The hip cylinders of our exoskeleton come with a plain rear cap and need a pivot behind it. The datum is the centre of the cap's face.

The cap is 31 mm across. It has a centring nose 14 mm across and 2 mm high, and four M5 holes on a 16.5 mm square, 7.5 mm deep. M5 × 12 cap screws with 8.5 mm heads go in from behind.

The pivot is a bought spherical bearing, with an outer ring 22 mm across and 7 mm wide. Its centre is 27 mm behind the cap, on the cylinder's axis, and its bolt must lie parallel to one side of the square of screws. The cylinder tilts up to 30° on the bearing, so keep the part slim there.

It pushes with at most 393 N. The part swings with the leg, so mass matters. Four a year.

A round flange and a flat eye on one axis suit bar stock. The outside is turned, then two flats are milled to leave the eye. 6061-T6 is light and machines quickly.

The flange is 31 mm across, to match the cap, and 5 mm thick. A 14.1 mm recess, 2.3 mm deep, centres it on the nose without bottoming. The M5 × 12 screws reach 7 mm into the cap's 7.5 mm holes, and their pattern lines the bolt up with the ports.

The eye is 7 mm thick, the same as the bearing's ring, so it takes nothing from the tilt. That also leaves 0.5 mm between each screw head and the eye's side.

Its end is turned to a 15 mm ball radius, which leaves 4 mm round the middle of the bearing and 3.6 mm at the flats. The two sides give 54 mm², or 7 MPa at 393 N, so strength is no concern. The bore is reamed 0.02 mm under size for a press fit.

The part in build123d (millimetres):

```python
"""Small rear mount. The origin is the bearing's centre, the bolt runs along x, and the cap's face is at z = 27."""

import math
from collections import namedtuple
from build123d import *

def both(*half):
    """A row of points or corners, followed by its mirror image in x."""
    return [*half, *((-x, *rest) for x, *rest in reversed(half))]


CLEAR = {3: 3.4, 4: 4.5, 5: 5.5, 6: 6.6, 8: 9}
Eye = namedtuple("Eye", "bore ball neck width head thick")
BIG_EYE = Eye(8, 20, 10.5, 22, 28, 8)
REAR_BEARING = BIG_EYE._replace(ball=18, head=22, thick=7)  # ISO 12240-1 GE 12 C on two misalignment bushes
MOUNT_FLANGE, MOUNT_LUG, BEARING_PRESS = 5, 30, 0.02  # a rear mount is bolted to the cap, and its bearing pressed in with retaining compound
Ram = namedtuple("Ram", "bore stroke rod outside clock", defaults=[0])  # clock: from the front port round to the rear one
RAMS = {"Trunk": Ram(32, 80, 12, 38, 180), "Flexion": Ram(32, 125, 12, 38, 180), "Limb": Ram(32, 125, 12, 38), "Hip": Ram(25, 125, 10, 31)}
RAMS["Back"] = Ram(40, 50, 16, 47)
RAMS["Knee"] = RAMS["Back"]._replace(stroke=125)
NOSE = 2
MOUNT_RECESS, NOSE_PLAY = NOSE + 0.3, 0.1  # a rear mount is centred on its cap's nose
Frame = namedtuple("Frame", "body nose square screw screw_depth neck thread jam_nut rod_end eye")  # body: over both caps, less the stroke; eye: from the rear ball's centre to the cap
FRAMES = {25: Frame(69, 14, 16.5, 5, 7.5, 18, 10, 5, 43, 27), 32: Frame(71, 18, 20, 5, 8, 18, 10, 5, 43, 22), 40: Frame(78, 25, 26, 6, 12, 20, 12, 6, 50, 22)}


def outline(*corners):
    """A face whose edge runs anticlockwise round circles (x, y, r); r = 0 is a sharp corner, and a negative r a hollow."""
    if len(corners) == 1:
        return Pos(*corners[0][:2]) * Face(Wire.make_circle(corners[0][2]))
    sides = []
    for (x0, y0, r0), (x1, y1, r1) in zip(corners, corners[1:] + corners[:1]):
        angle = math.atan2(y1 - y0, x1 - x0) - math.acos((r0 - r1) / math.hypot(x1 - x0, y1 - y0))
        out = Vector(math.cos(angle), math.sin(angle))
        sides.append((Vector(x0, y0) + out * r0, Vector(x1, y1) + out * r1))
    edges = []
    for (start, end), (following, _) in zip(sides, sides[1:] + sides[:1]):
        edges.append(Edge.make_line(start, end))
        if (following - end).length > 1e-6:
            edges.append(Edge.make_tangent_arc(end, end - start, following))
    return Face(Wire(edges))


def rounds(*steps, mode=Mode.ADD):
    """Adds round steps (diameter, from z, to z) to the part being built, at its current locations."""
    for d, start, end in steps:
        with Locations((0, 0, (start + end) / 2)):
            Cylinder(d / 2, abs(end - start), mode=mode)


def bores(*steps):
    rounds(*steps, mode=Mode.SUBTRACT)


def cap_holes(ram):
    half = FRAMES[ram.bore].square / 2
    return both((half, -half), (half, half))


ram = RAMS["Hip"]

size = FRAMES[ram.bore]
with BuildPart() as mount:
    with BuildSketch(Plane.XZ):
        add(outline((0, 0, MOUNT_LUG / 2), (MOUNT_LUG / 2, size.eye, 0), (-MOUNT_LUG / 2, size.eye, 0)))
        split(bisect_by=Plane.YZ)
    revolve()
    Box(REAR_BEARING.thick, 2 * MOUNT_LUG, 2 * MOUNT_LUG, mode=Mode.INTERSECT)
    rounds((ram.outside, size.eye - MOUNT_FLANGE, size.eye))
    bores((size.nose + NOSE_PLAY, size.eye - MOUNT_RECESS, size.eye))
    with Locations(*cap_holes(ram)):
        Hole(CLEAR[size.screw] / 2)
    with Locations(Plane.YZ):
        Hole((REAR_BEARING.head - BEARING_PRESS) / 2)

result = mount.part
```
